Two of these turn the drive wheels of each floor robot, so 200,000 are needed a year. Each takes torque from a nylon pinion and carries the wheel outside the gearbox. Along the shaft, z counts in mm from the motor's face.

- Pinion: module 0.8, 13 teeth, 20°, profile shift +0.3, centre distance 19.6, z 10.5 to 14.6. Reduction 36 to 13. The pinion is moulded on a larger wheel, 23.4 across, that fills z 7.5 to 10.5.
- Bearings: two sintered bushes, bore 8, at z 0.8 to 3.8 and 14.75 to 17.75.
- Gearbox walls: inner faces at z 1.6 and 14.9.
- Wheel hub: socket 7.8 round with flats 6.1 apart at z 19.05, drafted 0.6° a side to 7.6 and 5.9 at its floor at z 27.5. The floor is 2 thick with a 3 mm hole in the middle, through which the hub must be held.
- Torque 0.1 N m in use, 0.4 at peak, up to 150 rpm.
- Wheel load up to 21 N at z 27.5.
- Greased inside, dust and hair outside.

Gear and shaft in one moulding need no joint between them. Acetal slides well in bronze and pairs with the nylon pinion.

The pinion and centre distance ask for 36 teeth with a shift of −0.3. At 0.4 N m they carry 0.4/0.0144 = 28 N, about 26 MPa at the root over a 3.8 mm face.

The shaft is 7.9 mm thick in the bushes and hollow, 4.8 mm inside, to keep its wall there near that of the teeth; the collar between the bushes makes it 2.5 to 2.7 mm, against 1.6 to 1.7 in them. With 21 N on the wheel, bending at the outer bush is 21 × 11.25/42 = 5.6 MPa. The gear's face and a collar stand 0.15 mm from the bushes, so the shaft cannot wander.

Outside, two flats drive the hub, 6 mm apart at its mouth and drafted like the socket to 5.8 at the shaft's end, which leaves 0.1 mm all along; at peak torque they see about 14 MPa at their edges. The end has a 9 mm deep pilot for a 2.6 mm thread-forming screw, which clamps the hub. The gear's web is thinned to 2 mm on one side.

CAD program (CadQuery, mm):

```python
"""Wheel output gear."""

from math import acos, cos, degrees, radians, sin, tan
import cadquery as cq

THIN = 1.6
DRAFT, RIB_DRAFT = 1, 0.6
LEAD_IN = 0.3
PILOT_M = 2.05
STAGES = [(0.5, 14, 42, 2.5), (0.6, 13, 36, 2.5), (0.7, 13, 32, 3), (0.8, 13, 36, 3.8)]
SHIFT, BACKLASH, GEAR_GAP = 0.3, 0.12, 0.3
PLANES = [THIN + GEAR_GAP + sum(s[3] + GEAR_GAP for s in STAGES[:k]) for k in range(len(STAGES))]
CASE_W = 16.5
SHAFT_D = 8
SHAFT_FLATS = 6
BUSH_L = 3
BUSH_LIP, Z_OUTER_BUSH = 0.8, CASE_W - THIN - 0.15
WHEEL_X = 123.5
ARM_X = 96


def polar(r, angle):
    return r * cos(radians(angle)), r * sin(radians(angle))


def level(z, plane="XY"):
    return cq.Workplane(plane, origin=(0, 0, z))


def teeth(wp, module, count, shift=0):
    """Involute spur teeth of 20 degrees; the first points along x."""
    pitch, angle = module * count / 2, radians(20)
    base, tip, root = pitch * cos(angle), pitch + module * (1 + shift), pitch - module * (1.25 - shift)

    def half(r):
        a = acos(min(1, base / r))
        return 90 / count + degrees((shift * module * tan(angle) - BACKLASH / 4) / pitch + tan(angle) - angle - tan(a) + a)

    low, step = max(root, base), 360 / count
    middle = low + 0.4 * (tip - low)
    wp = wp.moveTo(*polar(low, -half(low)))
    for k in range(count):
        mid = k * step
        wp = (
            wp.threePointArc(polar(middle, mid - half(middle)), polar(tip, mid - half(tip)))
            .lineTo(*polar(tip, mid + half(tip)))
            .threePointArc(polar(middle, mid + half(middle)), polar(low, mid + half(low)))
            .threePointArc(polar(root, mid + step / 2), polar(low, mid + step - half(low)))
        )
    return wp.close()


HUB_FACE, HUB_WEB = Z_OUTER_BUSH + BUSH_L + BUSH_LIP + 0.5, WHEEL_X - ARM_X
shoulder = HUB_FACE
end = HUB_WEB

module, _, count, face = STAGES[3]
z = PLANES[3]

gear = teeth(level(z), module, count, -SHIFT).extrude(face)
recess = (
    cq.Workplane("XZ")
    .polyline([(5.2, z), (11.2, z), (11, z + face - 2), (5.4, z + face - 2)])
    .close()
    .revolve(360, (0, 0, 0), (0, 1, 0))
)
hub = level(z + 1, "YX").circle(SHAFT_D / 2 + 1).extrude(z + 1 - (BUSH_LIP + BUSH_L + 0.15), taper=DRAFT)

journal = level(GEAR_GAP).circle((SHAFT_D - 0.1) / 2).extrude(Z_OUTER_BUSH + BUSH_L - GEAR_GAP)
neck = (
    level(Z_OUTER_BUSH + BUSH_L)
    .circle((SHAFT_D - 0.1) / 2)
    .extrude(shoulder - Z_OUTER_BUSH - BUSH_L, taper=RIB_DRAFT)
)
flats = (
    level(shoulder)
    .circle((SHAFT_D - 0.3) / 2)
    .extrude(end - shoulder, taper=RIB_DRAFT)
    .intersect(level(shoulder).rect(2 * SHAFT_D, SHAFT_FLATS).extrude(end - shoulder, taper=RIB_DRAFT))
)
shaft = journal.union(neck).union(flats).faces("<Z or >Z").edges().chamfer(LEAD_IN)

core = level(GEAR_GAP).circle(4.8 / 2).extrude(end - 9 - GEAR_GAP, taper=RIB_DRAFT)
# Cored hole for a thread-forming screw, from its mouth at the end
pilot = level(end, "YX").circle((PILOT_M + 0.05) / 2).extrude(9, taper=RIB_DRAFT)

result = gear.cut(recess).union(hub).union(shaft).cut(core).cut(pilot)
```
